Link between elbow and wrist roll of a desktop robot arm. Datum: elbow axis along x, z toward the wrist, x = 0 at the link's middle.

- Upper arm: face at x = −11.1, 46 mm wide; the elbow folds to 130°.
- Elbow bearing 30 × 42 × 7 from x = −7.6; clamp ring 52 × 4 from x = −10.1, six 2.2 mm screws on 47.
- Elbow servo: ears bear at x = 10.4, holes 49.5 × 10; case 40.4 × 20, centred at z = 10.1.
- Roll head at z = 75.5: outline 30 × 48, corners R7; 2.2 mm screws at (10.4, 17.5) and (−10.4, −17.5); 6.1 mm conical sockets in the other two corners.
- Roll servo under the head: 12.2 wide, ears from y = −21.5 to 10.9, down to z = 57; its lead leaves toward +y.
- Three plug joints, each 7.8 × 2.6, and passing leads lie on the +y face.
- Holds 0.56 N m for minutes; stall 1.8.
- Indoors; 50 a year.

Two servos warm this link while it holds a pose, so it is PETG. It prints on its far face. The layers then run along the beam, and the elbow's bearing seat stands upright and round.

The section follows the roll head, 30 × 48 mm, but that would hit the upper arm. Up to z = 53 the near face is therefore cut back to x = −10.1, 1 mm clear. At 130° of bend the corner where it starts to widen lies 53 sin 50° − 24 cos 50° = 25 mm from the upper arm's centreline, against a half width of 23 mm.

The walls are 1.8 mm round a hollow. At the end, corner bosses stand 13.8 mm apart and let the 12.2 mm servo between them. Two bosses take screws, and two carry cones that locate the head.

On the back, two slotted eyes guide the leads, and a saddle between them takes the three plug joints stacked on each other. It is 0.2 mm wider than the plugs and open at the back, so hot melt fixes their sockets in it. An opening lets the roll servo's lead out.

The model, in CadQuery:

```python
"""Forearm. Elbow housing and hollow forearm; the origin is on the elbow axis, z runs to the wrist."""

import cadquery as cq

MID_X = 15.6  # middle of forearm and gripper, from the base's turning axis; ARM_INNER, MOUTH_X and SEAT_X are counted from there too
LEAD_IN, BREAK = 0.5, 0.3  # chamfers of seats and spigots, and of small holes and edges on the bed
PUSH = 0.2  # on the diameter of a pilot that is pushed home by hand
SNUG = 0.1  # on a bearing's seat or spigot and a horn's pocket: it prints line to line, and the screws draw it home without play
CLAMP = 0.2  # left open beside a bearing's ring, so that the screws squeeze the ring


class STANDARD:
    length, width, ear_t = 40.4, 20, 2.5
    hole_x, hole_y = 49.5, 10
    up, axis = 10, 10.1
    boss_h, spline_h, room = 1.6, 3.8, 1.4


SERVO_GAP = 0.5  # on the length and width of a servo's window: its spline centres it in the horn before its ear screws go in
HORN_WEB = 1.2


class BIG:
    outer, width = 42, 7
    shoulder, lip = 38.6, 2.5  # shoulder touches one ring only; lip: what covers the outer ring


class ST22:
    pilot = 1.7


class ST35:
    pilot, head = 2.8, 6.6


PILOT_DEPTH = 9
PLUG_W = 7.8
PLUG_T = 2.6
PLUG_L = 14
SERVO_TILT = 45
CLIP_WALL = 1.6
JOINT_GAP = 1
HUB_WEB = 7.4
RETAINER_D, RETAINER_T, RETAINER_PCD, RETAINER_SCREWS, RETAINER_PILOT = 52, 4, 47, 6, 6.5
ARM_INNER = 4.5
FORE_W, FORE_H, FORE_EDGE = 30, 48, 7
ELBOW_R, ELBOW_CHAMFER = 26, 6
FORE_WALL, RELIEF_TO, RELIEF_RAMP, FORE_CAVITY, FORE_END, END_T = 1.8, 53, 10, 40, 75.5, 10
HEAD_X = 10.4
HEAD_Y = 17.5
HEAD_BOSS = 7
CONE_D = 6
CONE_H = 2
OUTLET_AT, OUTLET_W, OUTLET_L = 60.5, 10, 9
EYE_AT, EYE_W, EYE_H, EYE_L, EYE_T, EYE_SLOT = (14, 70), 9, 5.2, 6, 2, 1.6  # lead guides
SADDLE_AT, SADDLE_L, SADDLE_PLUGS = 39, 12, 3  # where the roll, wrist and gripper leads meet their extensions


def middle(s):
    """The middle of a servo's case, from its output."""
    return s.axis - s.length / 2


def spline_top(s):
    return s.up + s.boss_h + s.spline_h


def horn_top(s):
    return spline_top(s) + HORN_WEB


def ear_holes(s):
    return [(middle(s) + side * s.hole_x / 2, y) for side in (-1, 1) for y in sorted({-s.hole_y / 2, s.hole_y / 2})]


MOUTH_X = ARM_INNER + JOINT_GAP  # near face of the shoulder and elbow housings
SPACER_L = JOINT_GAP + BIG.lip  # from a link to its bearing
JOINT_L = HUB_WEB + horn_top(STANDARD) - STANDARD.ear_t  # from a link to where the ears of its servo bear
BIG_FACE = horn_top(STANDARD) + HUB_WEB - SPACER_L
SEAT_X = ARM_INNER + JOINT_L
FORE_NEAR = MOUTH_X - MID_X
TOWER_H = JOINT_L - JOINT_GAP - RETAINER_T - CLAMP
HEAD_SCREWS, HEAD_CONES = [(HEAD_X, HEAD_Y), (-HEAD_X, -HEAD_Y)], [(HEAD_X, -HEAD_Y), (-HEAD_X, HEAD_Y)]
IN_FOREARM = cq.Plane((SEAT_X - MID_X + STANDARD.ear_t, 0, 0), (0, 0, -1), (-1, 0, 0))


def rounded(width, height, r):
    return cq.Sketch().rect(width, height).vertices().fillet(r).reset()


def turned(*outline):
    """A body of revolution about z through (r, z) corners."""
    return cq.Workplane("XZ").polyline(outline).close().revolve(360, (0, 0, 0), (0, 1, 0))


def bore(d, depth, lead_in=BREAK):
    """A hole down from z = 0, with its lead-in."""
    return turned((0, 0), (d / 2 + lead_in, 0), (d / 2, -lead_in), (d / 2, -depth), (0, -depth))


def servo_seat(s, screw, depth, pilot_depth):
    """The window for a servo's case, with a lead-in, and the pilot holes for its ears; in the servo's coordinates."""
    length, width = s.length + SERVO_GAP, s.width + SERVO_GAP
    window = cq.Workplane("XY", origin=(middle(s), 0, s.ear_t)).rect(length, width).extrude(depth)
    lead_in = (
        cq.Workplane("XY", origin=(middle(s), 0, s.ear_t))
        .rect(length + 2 * BREAK, width + 2 * BREAK)
        .extrude(BREAK, taper=45)
    )
    pilots = (
        cq.Workplane("XY", origin=(0, 0, s.ear_t))
        .pushPoints(ear_holes(s))
        .circle(screw.pilot / 2)
        .extrude(pilot_depth)
    )
    return window.union(lead_in).union(pilots)


def joint_room(s, screw, bearing, face):
    """What a housing leaves free for a servo, its ear screws and the joint's bearing, up to the retainer; in the servo's coordinates."""
    depth, top = s.up + s.room - s.ear_t, face + bearing.lip - RETAINER_T - CLAMP
    shoulder = cq.Workplane("XY", origin=(0, 0, top)).circle(bearing.shoulder / 2).extrude(-(top - s.ear_t - depth))
    seat = bore(bearing.outer + SNUG, top - face + bearing.width, LEAD_IN).translate((0, 0, top))
    return servo_seat(s, screw, depth, depth).union(shoulder).union(seat)


def big_joint_room():
    """The same for base, shoulder and elbow, with the retainer's recess and its pilot holes."""
    top = (0, 0, STANDARD.ear_t + TOWER_H)
    recess = cq.Workplane("XY", origin=top).circle((RETAINER_D + PUSH) / 2).extrude(RETAINER_T + CLAMP)
    pilots = (
        cq.Workplane("XY", origin=top)
        .polarArray(RETAINER_PCD / 2, SERVO_TILT, 360, RETAINER_SCREWS)
        .circle(ST22.pilot / 2)
        .extrude(-RETAINER_PILOT)
    )
    return joint_room(STANDARD, ST35, BIG, BIG_FACE).union(recess).union(pilots)


def lead_eye():
    """Two hooks on a face at z = 0, under which leads run along y; a lead goes in edgewise through the slot."""
    outline = (
        rounded(EYE_W + 2 * EYE_T, EYE_H + 2 * EYE_T, EYE_T)
        .rect(EYE_W, EYE_H, mode="s")
        .push([(0, EYE_H / 2)])
        .rect(EYE_SLOT, EYE_H, mode="s")
        .reset()
    )
    return cq.Workplane("XZ", origin=(0, 0, EYE_H / 2)).placeSketch(outline).extrude(EYE_L / 2, both=True)


near, far, full = FORE_NEAR, FORE_W / 2, RELIEF_TO + RELIEF_RAMP
forearm = cq.Workplane("XY").placeSketch(rounded(FORE_W, FORE_H, FORE_EDGE)).extrude(FORE_END)
elbow = turned((0, near), (ELBOW_R - LEAD_IN, near), (ELBOW_R, near + LEAD_IN), (ELBOW_R, far - ELBOW_CHAMFER), (ELBOW_R - ELBOW_CHAMFER, far), (0, far))
forearm = forearm.union(elbow.rotate((0, 0, 0), (0, 1, 0), 90))

# relief where the upper arm passes
forearm = forearm.cut(
    cq.Workplane("XZ")
    .polyline([(near, -1), (near, RELIEF_TO), (-far, full), (-far - 1, RELIEF_TO), (-far - 1, -1)])
    .close()
    .extrude(FORE_H, both=True)
)

for z in EYE_AT:
    place = cq.Location(cq.Plane((0, FORE_H / 2, z), (1, 0, 0), (0, 1, 0)))
    forearm = forearm.union(cq.Workplane(obj=lead_eye().val().moved(place)))

# saddle for three extension sockets
forearm = forearm.union(
    cq.Workplane("XY", origin=(0, FORE_H / 2, SADDLE_AT - PLUG_L / 2))
    .rarray(PLUG_W + PUSH + CLIP_WALL, 1, 2, 1)
    .box(CLIP_WALL, SADDLE_PLUGS * (PLUG_T + SNUG), SADDLE_L, centered=(True, False, True))
)

forearm = forearm.cut(cq.Workplane(obj=big_joint_room().val().moved(cq.Location(IN_FOREARM))))

# pocket for the servo's ears
forearm = forearm.cut(
    cq.Workplane(IN_FOREARM)
    .workplane(offset=STANDARD.ear_t)
    .moveTo(middle(STANDARD), 0)
    .rect(STANDARD.hole_x + ST35.head + 2 * SERVO_GAP, STANDARD.width + 2 * SERVO_GAP)
    .extrude(-FORE_W / 2)
)

# room for the roll servo between the corner bosses
for width, height in [(2 * HEAD_X - HEAD_BOSS, FORE_H - 2 * FORE_WALL), (FORE_W - 2 * FORE_WALL, 2 * HEAD_Y - HEAD_BOSS)]:
    forearm = forearm.cut(
        cq.Workplane("XY", origin=(0, 0, FORE_END - END_T)).placeSketch(rounded(width, height, 1)).extrude(END_T)
    )

# the hollow
forearm = forearm.cut(
    cq.Workplane("XY", origin=(0, 0, full))
    .placeSketch(rounded(FORE_W - 2 * FORE_WALL, FORE_H - 2 * FORE_WALL, FORE_EDGE - FORE_WALL))
    .extrude(FORE_END - END_T - full)
)
forearm = forearm.cut(
    cq.Workplane("XY", origin=((near + far) / 2, 0, FORE_CAVITY))
    .placeSketch(rounded(far - near - 2 * FORE_WALL, FORE_H - 2 * FORE_WALL, FORE_EDGE - FORE_WALL))
    .extrude(full - FORE_CAVITY)
)

# outlet for the roll servo's lead
forearm = forearm.cut(cq.Workplane("XY", origin=(0, FORE_H / 2, OUTLET_AT)).box(OUTLET_W, 4 * FORE_WALL, OUTLET_L))

for x, y in HEAD_SCREWS:
    forearm = forearm.cut(bore(ST22.pilot, PILOT_DEPTH).translate((x, y, FORE_END)))
for x, y in HEAD_CONES:  # pilots for the roll head
    cone = turned((0, 0), (CONE_D / 2, 0), (CONE_D / 2 - CONE_H, CONE_H), (0, CONE_H))
    forearm = forearm.union(cone.translate((x, y, FORE_END)))

result = forearm
```
